We need the fixed frame of a hand-cranked window regulator, 20,000 a year. Datum: centre of the door's screw pattern, front face at the screws, +z toward the cabin.

- M5 bosses with 8 mm tails: (±114.5, ±31). Door panel at z = +5, but at z = -6.5 round (114.5, 31).
- Pivots, 12 mm: (-28.5, -5) and (-87.5, 5.9). Their gears' front faces run at z = -8.57, and the first gear's rim at -4.07, out to 113.6 mm.
- Crank axis: (91.3, 6.5). A 49 mm brake flange seats at z = -1.5, with three 3.5 mm rivets on a 20 mm radius at -84.5°, 5.5° and 95.5°. A 16.2 mm pinion foot turns in the plate; the pinion's face is at -3.22.
- Spiral spring round the first pivot, z = -4.7 to +3.3, reaching 29 mm upward. Its anchor's 4 mm tail is at (4.1, -0.1).
- Strap rivets, 3.5 mm: (-52.9, 28) and (-63.1, -27.1).

A pivot can load its hole with 3 kN. The door is wet inside.

The neighbours lie at several levels on both sides, so one pressed sheet has to provide them all. I use S355, 1.52 mm thick and zinc-plated. At 3 kN a pivot hole sees 3,000/(12 × 1.52) = 164 MPa, well below yield.

An oval recess 5 mm deep takes the spiral. Within it, a dimple and ring round each pivot stand 2 mm farther back and carry the gear with 0.05 mm to spare. A 1.5 mm recess seats the brake flange. Beside the pinion a small pad comes within 0.2 mm of the gear's rim and guides it.

The long edges step 3 mm forward, which stiffens the 250 × 93 mm plate and still leaves 2 mm to the panel. Walls slope and bends are rounded for drawing. The outline is trimmed and all holes are pierced after forming, so that their centres stay true to each other. One corner is notched round its boss.

CAD program (FreeCAD, mm):

```python
"""Base plate."""

import FreeCAD as App
import Part
from FreeCAD import Vector
from math import atan2, cos, degrees, radians, sin, sqrt, tan


def polar(radius, angle, centre=(0, 0)):
    return centre[0] + radius * cos(radians(angle)), centre[1] + radius * sin(radians(angle))


SHEET = 1.52
FORM_R = 1.5
FIT = 0.12
SLIP = 0.2
MODULE = 2.25
SECTOR_Z = 99
PINION_Z = 7
PINION_SHIFT = 0.5
MAIN = (-28.5, -5)
TILT = 10.5
PIVOT_GAP = 60
DRIVE_ANGLE, DRIVE_GAP = 5.5, MODULE * ((SECTOR_Z + PINION_Z) / 2 + PINION_SHIFT)
SECOND, MESH, DRIVE = polar(PIVOT_GAP, 180 - TILT, MAIN), polar(PIVOT_GAP / 2, 180 - TILT, MAIN), polar(DRIVE_GAP, DRIVE_ANGLE, MAIN)
PLATE_L, PLATE_H, LIP_Y, LIP_RUN, LIP_H = 250, 93, 40.5, 2, 3
NOTCH_X, NOTCH_Y, LOBE_R = 104, 37.5, 7.5
OVAL_X, OVAL_R, OVAL_DEEP, OVAL_SLOPE = (-84, -8), 37.5, 5, 52
SEAT_R, SEAT_DEEP, SEAT_SLOPE, TAPER = 26.5, 1.5, 45, [(10, -22.5), (80, -16), (80, 25.5), (10, 19)]
SEAT_BLEND = 8
DIMPLE_R, BEAD_R, BEAD_DEEP, BEAD_SLOPE = 13.5, (18, 24.5), 2, 42
PAD_AT, PAD_R, PAD_DEEP, PAD_SLOPE = 104, 4.5, 0.85, 25  # under the brake's flange: it guides the sector's rim into the pinion
MOUNT_X = 114.5
MOUNT_Y = 31
MOUNTS = [(-MOUNT_X, MOUNT_Y), (-MOUNT_X, -MOUNT_Y), (MOUNT_X, -MOUNT_Y), (MOUNT_X, MOUNT_Y)]
BOSS_TAIL = 8
RIVET_HOLE = 3.7
JOURNAL_D = 12
STRAP_PITCH = 56
ANCHOR_R = 33
ANCHOR_ANGLE = 8.5
ANCHOR_TAIL = 4
RIVET_R = 20
RIVET_ANGLES = (-90, 0, 90)
FORK_D = 16.2
SEAT_Z, OVAL_Z, DIMPLE_Z = -SEAT_DEEP, -OVAL_DEEP, -OVAL_DEEP - BEAD_DEEP
ANCHOR, PAD = polar(ANCHOR_R, ANCHOR_ANGLE, MAIN), polar(PAD_AT, DRIVE_ANGLE, MAIN)
BRAKE_RIVETS = [polar(RIVET_R, DRIVE_ANGLE + a, DRIVE) for a in RIVET_ANGLES]
STRAP_RIVETS = [polar(STRAP_PITCH / 2, a - TILT, MESH) for a in (90, 270)]
PLATE_HOLES = [(JOURNAL_D + FIT, DIMPLE_Z, [MAIN, SECOND]), (ANCHOR_TAIL + SLIP, OVAL_Z, [ANCHOR]), (RIVET_HOLE, OVAL_Z, STRAP_RIVETS),
               (FORK_D + SLIP, SEAT_Z, [DRIVE]), (RIVET_HOLE, SEAT_Z, BRAKE_RIVETS), (BOSS_TAIL + SLIP, 0, MOUNTS)]


def creases(solid, hollow):
    """The sharp inside (hollow) or outside edges of a part."""

    def sharp(edge):
        sides = solid.ancestorsOfType(edge, Part.Face)
        if len(sides) != 2:
            return False
        middle = edge.valueAt((edge.FirstParameter + edge.LastParameter) / 2)
        a, b = (side.normalAt(*side.Surface.parameter(middle)) for side in sides)
        # a small step across the edge stays in the material only at an inside edge
        return a.dot(b) < 0.99 and solid.isInside(middle + (a - b) * 0.05, 1e-6, False) == hollow

    return [edge for edge in solid.Edges if sharp(edge)]


def seat_outline(swell, z):
    """The outline of the tapered recess and the brake's seat, grown by swell."""
    (x0, y0), (x1, y1) = TAPER[:2]
    along = Vector(x1 - x0, y1 - y0, 0).normalize()
    drive = Vector(*DRIVE, z)
    radius = SEAT_BLEND - swell
    sides = []
    for start, side in ((TAPER[0], -1), (TAPER[3], 1)):
        out = Vector(-along.y, along.x, 0) * side
        corner = Vector(*start, z)
        # the blend's centre lies outside both the taper's edge and the seat
        gap = (corner - drive).dot(out) + SEAT_BLEND
        centre = drive + out * gap - along * sqrt((SEAT_R + SEAT_BLEND) ** 2 - gap**2)
        inward = (drive - centre).normalize()
        sides.append((
            corner + Vector(0, side * swell / along.x, 0),
            centre - out * radius,
            centre + (inward - out).normalize() * radius,
            centre + inward * radius,
        ))
    (a0, a1, a2, a3), (b0, b1, b2, b3) = sides
    curves = [
        Part.LineSegment(a0, a1),
        Part.Arc(a1, a2, a3),
        Part.Arc(a3, drive + along * (SEAT_R + swell), b3),
        Part.Arc(b3, b2, b1),
        Part.LineSegment(b1, b0),
        Part.LineSegment(b0, a0),
    ]
    return Part.Wire([curve.toShape() for curve in curves])


def oval_outline(radius, z):
    x0, x1 = OVAL_X
    curves = [
        Part.LineSegment(Vector(x0, -radius, z), Vector(x1, -radius, z)),
        Part.Arc(Vector(x1, -radius, z), Vector(x1 + radius, 0, z), Vector(x1, radius, z)),
        Part.LineSegment(Vector(x1, radius, z), Vector(x0, radius, z)),
        Part.Arc(Vector(x0, radius, z), Vector(x0 - radius, 0, z), Vector(x0, -radius, z)),
    ]
    return Part.Wire([curve.toShape() for curve in curves])


def plate_form(skin):
    """All that lies before the plate's front face (skin 0) or its rear face (skin SHEET)."""
    crest, root = FORM_R + skin, FORM_R + SHEET - skin
    grow = lambda slope: skin * tan(radians(slope / 2))
    lip = LIP_Y + grow(degrees(atan2(LIP_H, LIP_RUN)))
    half = [(lip, skin), (lip + LIP_RUN, skin - LIP_H), (PLATE_H, skin - LIP_H), (PLATE_H, -20)]
    dimple, inner, outer = DIMPLE_R + grow(BEAD_SLOPE), BEAD_R[0] - grow(BEAD_SLOPE), BEAD_R[1] + grow(BEAD_SLOPE)
    run = BEAD_DEEP / tan(radians(BEAD_SLOPE))
    section = [(inner, 0), (outer, 0), (outer - run, BEAD_DEEP), (inner + run, BEAD_DEEP), (inner, 0)]
    bead = Part.Face(Part.makePolygon([Vector(x, 0, z) for x, z in section])).revolve(Vector(0, 0, 0), Vector(0, 0, 1), 360)

    # drawn rear side up
    # stepped long edges
    profile = half + [(-y, z) for y, z in half[::-1]]
    profile.append(profile[0])
    form = Part.Face(Part.makePolygon([Vector(-PLATE_L * 0.6, y, z) for y, z in profile])).extrude(Vector(PLATE_L * 1.2, 0, 0))
    for radius, at_y in ((crest, lip), (root, lip + LIP_RUN)):
        form = form.makeFillet(radius, [e for e in form.Edges if abs(abs(e.CenterOfMass.y) - at_y) < 0.01])

    # tapered recess and the brake's seat
    swell = grow(SEAT_SLOPE)
    seat = Part.makeLoft(
        [seat_outline(swell, skin), seat_outline(swell - SEAT_DEEP / tan(radians(SEAT_SLOPE)), skin + SEAT_DEEP)],
        True,
        True,
    )

    # oval recess
    width = OVAL_R + grow(OVAL_SLOPE)
    oval = Part.makeLoft(
        [oval_outline(width, skin), oval_outline(width - OVAL_DEEP / tan(radians(OVAL_SLOPE)), skin + OVAL_DEEP)],
        True,
        True,
    )
    form = form.fuse(seat).fuse(oval)
    for pivot in (MAIN, SECOND):
        at = Vector(*pivot, skin + OVAL_DEEP)
        form = form.fuse(bead.translated(at))
        form = form.fuse(Part.makeCone(dimple, dimple - run, BEAD_DEEP, at))

    # the rim's pad
    pad = PAD_R + grow(PAD_SLOPE)
    pad_top = pad - PAD_DEEP / tan(radians(PAD_SLOPE))
    form = form.fuse(Part.makeCone(pad, pad_top, PAD_DEEP, Vector(*PAD, skin + SEAT_DEEP)))

    for hollow, radius in ((False, crest), (True, root)):
        form = form.Solids[0]
        edges = [
            e
            for e in creases(form, hollow)
            if abs(e.CenterOfMass.x) < PLATE_L / 2 and abs(e.CenterOfMass.y) < LIP_Y
        ]
        form = form.makeFillet(radius, edges)
    return form.mirror(Vector(0, 0, 0), Vector(0, 0, 1))


def plate_outline():
    x, y = PLATE_L / 2, PLATE_H / 2
    points = [(-x, -y), (x, -y), (x, MOUNT_Y), (MOUNT_X + 3, NOTCH_Y), (NOTCH_X, NOTCH_Y), (NOTCH_X, y), (-x, y), (-x, -y)]
    lobe = Part.makeCylinder(LOBE_R, 20, Vector(*MOUNTS[3], -10))
    outline = Part.Face(Part.makePolygon([Vector(*point, -10) for point in points])).extrude(Vector(0, 0, 20))
    # all upright edges but the one within the lobe
    corners = [
        e
        for e in outline.Edges
        if abs(e.CenterOfMass.z) < 1 and abs(e.CenterOfMass.x - (MOUNT_X + 3)) > 0.01
    ]
    return outline.makeFillet(1, corners).fuse(lobe)


plate = plate_form(SHEET).cut(plate_form(0)).common(plate_outline())
for d, z, places in PLATE_HOLES:
    for place in places:
        plate = plate.cut(Part.makeCylinder(d / 2, 2 * SHEET, Vector(*place, z), Vector(0, 0, -1)))

result = plate.removeSplitter()
Part.show(result)
```
